Each rotor arm of a heavy drone starts in a tube, 28.575 mm across, that has to be gripped between two flat hub plates 34 mm apart. From the socket's middle, four M4 through-bolts run from plate to plate at ±22 mm along the tube and ±19.5 mm across it. The tube has a vertical 4.1 mm cross hole 22 mm toward the hub's centre, for a 4 x 34 mm pin, and the plates are solid over it. The rotor pulls up with as much as 157 N, 570 mm out from the middle, and the tube must neither turn nor slide. It sits inside a closed body in salty air. A drone has six, which makes 120 a year.

The peak moment is 157 N x 0.57 m = 89 N m. If the bolts took it alone, as a couple over 44 mm, each would carry 1.0 kN, or about 116 MPa in an M4. That is acceptable, so no extra bolts are needed.

The socket is a 53 x 48 x 34 mm block milled from 6061-T6, tumbled and anodised. Its bore is 28.655 mm, with a 1.2 mm slit on one side. The through-bolts that hold the plates also close the slit, so the clamp needs no screws of its own.

Metal stays round the four bolts. Between them the sides are cut back to 33 mm wide, and a 30 x 21 mm window goes through top and bottom. The cross pin is as long as the socket is high, so the plates keep it in.

The part in build123d (millimetres):

```python
"""Arm socket."""

from build123d import *

CLEAR = {3: 3.4, 4: 4.5, 5: 5.5, 6: 6.6, 8: 9, 10: 11}  # ISO 273 medium
CLAMP_FIT, SLIT, LEAD_IN = 0.08, 1.2, 0.4
SOCKET_L = 53
SOCKET_H = 34
SOCKET_WAIST = 33
SOCKET_BOSS = 9
SOCKET_WINDOW = (30, 21, 6.5)
SOCKET_BOLTS = [(x, y) for x in (-22, 22) for y in (-19.5, 19.5)]
CROSS_PIN_X = -22
CROSS_PIN_HOLE = 4.1
ARM_D = 28.575
MOUNT_BLEND = 6.5
CUT, UP = Mode.SUBTRACT, (Align.CENTER, Align.CENTER, Align.MIN)


def facing(point, way, x_way=None):
    """A place at the point whose z runs that way."""
    return Plane(origin=point, z_dir=way, x_dir=x_way).location


def rod(d, start, end, mode=Mode.ADD):
    way = Vector(end) - Vector(start)
    with Locations(facing(start, way)):
        Cylinder(d / 2, way.length, align=UP, mode=mode)


def hole(d, start, end):
    rod(d, start, end, CUT)


def holes(d, spots, low, high):
    with Locations(*[(*spot, low) for spot in spots]):
        Cylinder(d / 2, high - low, align=UP, mode=CUT)


def seat(d, start, end, both=True):
    """A bore with a lead-in at its mouth, or at both ends."""
    hole(d, start, end)
    for a, b in [(start, end), (end, start)][: 1 + both]:
        with Locations(facing(a, Vector(b) - Vector(a))):
            Cone(d / 2 + LEAD_IN, d / 2 - LEAD_IN, 2 * LEAD_IN, align=UP, mode=CUT)


def block(xs, ys, zs, mode=Mode.ADD):
    with Locations(tuple(sum(pair) / 2 for pair in (xs, ys, zs))):
        Box(*(abs(b - a) for a, b in (xs, ys, zs)), mode=mode)


def slab(size, low, high, at=(0, 0), mode=Mode.ADD):
    """A rounded rectangle (width, length, corner radius), extruded."""
    with BuildSketch(Plane.XY.offset(low)) as outline:
        with Locations(at):
            RectangleRounded(*size)
    extrude(outline.sketch, high - low, mode=mode)


def socket_outline():
    with BuildSketch() as outline:
        RectangleRounded(SOCKET_L, 2 * SOCKET_BOLTS[-1][1] + SOCKET_BOSS, 4)
        with Locations((0, -SOCKET_WAIST), (0, SOCKET_WAIST)):
            RectangleRounded(2 * SOCKET_BOLTS[-1][0] - SOCKET_BOSS, SOCKET_WAIST, MOUNT_BLEND, mode=CUT)
    return outline.sketch


half, high = SOCKET_L / 2, SOCKET_H / 2
with BuildPart() as socket:
    extrude(socket_outline(), high, both=True)
    seat(ARM_D + CLAMP_FIT, (-half, 0, 0), (half, 0, 0))
    block((-half, half), (0, half), (-SLIT / 2, SLIT / 2), CUT)
    slab(SOCKET_WINDOW, -high, high, mode=CUT)
    holes(CLEAR[4], SOCKET_BOLTS, -high, high)
    holes(CROSS_PIN_HOLE, [(CROSS_PIN_X, 0)], -high, high)

result = socket.part
```
